Inside a terminal clamp this part takes 7.5 A from a field wire of 22 to 12 AWG to the end of a coil. The datum is the clamp screw's axis at the contact face. The wire is pressed up against that face with 1,900 N by a cage 6.6 wide inside and 8 long, centred on the axis, while the screw's tip pushes down from above; the cage leaves 1.2 above the face. A plastic wall stands 5.8 behind the axis, with a seat 6.0 wide and a 2 mm peg 7.5 below the face. The coil's 1.25 mm solid wire comes up from below and must be joined about 12 below the face, 3.5 ahead of the axis, with access only from the front. Six go in each unit, 120,000 a year.

Brass C260 conducts, bends and solders well once tinned, and a progressive die makes the part from 1 mm strip. At 5.8 wide it has 5.8 mm², or 1.3 A/mm²; beside the peg's hole 3.7 mm² is left, or 2.0 A/mm², still modest for so short a bar. That width leaves 0.4 on each side in the centred cage, less than a 22 AWG wire (0.64), so a thin wire should not slip up beside it.

The strip makes three sides of a rectangle. The upper tongue reaches 4 ahead of the axis, so the wire is gripped along the whole cage, and its free end lets the cage slide on from the front. The upright leg lies on the wall, with a 2.1 hole for the peg, and also stops the wire. The lower tag runs forward and ends in a fork 1.5 wide: the coil wire is laid in from the front and soldered, with no threading through a hole.

CAD program (build123d, mm):

```python
"""Current bar. A tongue in the cage, a leg on the carrier's peg and a forked solder tag."""

from build123d import *

BAR_W, BAR_T, BAR_BEND = 5.8, 1, 0.8
TAG_Z, TAG_END, FORK_Y, FORK_W = -12.5, -5.5, -3.5, 1.5
PEG_HOLE = 2.1
PEG_Z = -7.5
CAGE_L = 8
BAR_BACK = CAGE_L / 2 + BAR_BEND + BAR_T


def rear(y):
    """An upright sketch plane at y that faces the rear."""
    return Plane((0, y, 0), x_dir=(-1, 0, 0), z_dir=(0, 1, 0))


def strip(points, radius, thickness):
    """The section of a bent strip, from the corners of its middle line."""
    with BuildSketch() as section:
        with BuildLine():
            FilletPolyline(*points, radius=radius + thickness / 2)
        trace(line_width=thickness)
    return section.sketch


leg, top, tag = BAR_BACK - BAR_T / 2, BAR_T / 2, TAG_Z + BAR_T / 2
with BuildPart() as bar:
    with BuildSketch(Plane.YZ):
        add(strip([(-CAGE_L / 2, top), (leg, top), (leg, tag), (TAG_END, tag)], BAR_BEND, BAR_T))
    extrude(amount=BAR_W / 2, both=True)
    fillet([e for e in bar.edges().filter_by(Axis.Z) if e.center().Y < 0], BAR_T / 2)
    with BuildSketch(Plane.XY.offset(TAG_Z)), Locations((0, TAG_END)):
        SlotCenterToCenter(2 * (FORK_Y - TAG_END), FORK_W, rotation=90)
    extrude(amount=BAR_T, mode=Mode.SUBTRACT)
    with Locations(rear(BAR_BACK)), Locations((0, PEG_Z)):
        Hole(PEG_HOLE / 2, BAR_T)

result = bar.part
```
